- Job: the ring on top of a manipulator's column, to which the slewing unit is attached and from which it can be removed.
- Datum: the joint face, with the column's axis as centre.
- Below: the column's steel neck, 168 mm outside and 128 mm bore, with four upright ribs 9.5 mm thick that reach 118 mm from the axis, 90 degrees apart and each midway between two screws.
- Above: the slewing unit's flange, 240 mm across, with eight M12 screws on a 204 mm circle. Its spigot is 151.8 mm in diameter, reaches 6 mm below the datum and must centre the unit.
- A bearing nut, 105 mm across, reaches 11 mm below the datum and must pass.
- Load: 6 kN m of overturning, from any side.
- Indoors; 60 a year.

The flange has to stay flat and centre the spigot after being welded to a neck and four ribs. I cut it by laser from 19 mm S235 plate, 240 mm across. After welding it is faced to 18 mm, bored and drilled, because the heat would pull a finished face out of true.

The recess is 152 mm in diameter, 0.1 mm clear of the spigot all round. It is 8 mm deep for a 6 mm spigot, so the flat faces meet first. Below it the bore narrows to 148 mm, which passes the 105 mm nut easily.

The worst screw carries 4 × 6 kN m / (8 × 0.204 m) = 14.7 kN, well within an M12's preload. The 13.5 mm holes leave 11 mm of plate to the rim. On the inside, the 204 mm circle keeps the nuts clear of the weld round the neck.

The part in OpenSCAD (millimetres):

```openscad
// Column flange. Its underside is z = 0; the joint face, the brief's datum, is z = 18. The ribs stand along x and y.

$fn = 360;

LEAD = 0.8;  // lead-in chamfer of seats, spigots and pins
CLEAR_12 = 13.5;
COLUMN_D = 168;
COLUMN_WALL = 8;
COLUMN_BORE = COLUMN_D - 2 * COLUMN_WALL;
FLANGE_D = 240;
FLANGE_PCD = 204;
FLANGE_BOLTS = 8;
FLANGE_T = 18;
SLEW_SPIGOT = 6;
eps = 0.01;

module round_bar(d, z0, z1) {
    translate([0, 0, z0])
        cylinder(d = d, h = z1 - z0);
}

// Cutter that chamfers the upward-facing rim of a bore of diameter d at height z.
module lead_in(d, z, size = LEAD) {
    translate([0, 0, z - size])
        cylinder(r1 = d / 2, r2 = d / 2 + size + eps, h = size + eps);
}

module flange() {
    difference() {
        round_bar(FLANGE_D, 0, FLANGE_T);
        round_bar(COLUMN_BORE - 4, -eps, FLANGE_T + eps);
        round_bar(COLUMN_BORE, FLANGE_T - SLEW_SPIGOT - 2, FLANGE_T + eps);  // seat for the slew housing's spigot
        lead_in(COLUMN_BORE, FLANGE_T);
        for (i = [0 : FLANGE_BOLTS - 1])
            rotate([0, 0, (i + 0.5) * 360 / FLANGE_BOLTS])
                translate([FLANGE_PCD / 2, 0, 0])
                    round_bar(CLEAR_12, -eps, FLANGE_T + eps);
    }
}

flange();
```
